An oil-tight case is to enclose a chain drive on the side plate of a crawler's head. Your part is its side wall, welded to that plate. If you split it, keep the pieces alike; the quantity is 60 cases a year.

Two equal wheels stand 164.7 mm apart, and the chain sweeps a radius of 64 round each. The lower wheel's axis is 105 above the floor, and the line to the upper one rises at 58 degrees. Screw heads on the shafts reach 51 out from the plate. Eight 16 mm posts for a flat, gasketed cover stand 77 to each side of the line of centres, 36 and 108 from its middle. The case scrapes through sludge and must stay clear of the floor. It works to 30 m deep, with an oil bath inside.

The floor settles this shape. The wall goes round 325 x 180, which leaves 11 mm beyond the chain at each end and brings the long sides against the posts. With square corners the lowest would lie 11 mm under the floor. With an outside radius of 50 it clears the floor by 8.

I split the ring at the middle of its short ends into two equal U-shaped strips, so one part made twice closes the case. Each is 5 mm S235, laser-cut and rolled to 45 inside at two corners; the soft steel rolls and welds easily. At 30 m the water presses with 0.294 MPa. Even if only the weld held the strip, that would give 0.294 × 51² / 2 = 382 N mm per mm, or 92 MPa in 5 mm.

The strip is 51 wide, level with the screw heads. The gasket lifts the cover clear of them.

The part in CadQuery (millimetres):

```python
"""Case wall."""

import cadquery as cq

CASE_L = 325
CASE_W = 180
CASE_D = 51
CASE_T = 5
CASE_R = 50

inside = (
    cq.Workplane("XY", origin=(0, CASE_T - CASE_W / 2, 0))
    .box(CASE_L - 2 * CASE_T, CASE_W / 2 - CASE_T, CASE_D, centered=(True, False, False))
    .edges("|Z and <Y")
    .fillet(CASE_R - CASE_T)
)

wall = (
    cq.Workplane("XY", origin=(0, -CASE_W / 2, 0))
    .box(CASE_L, CASE_W / 2, CASE_D, centered=(True, False, False))
    .edges("|Z and <Y")
    .fillet(CASE_R)
    .cut(inside)
)

result = wall
```
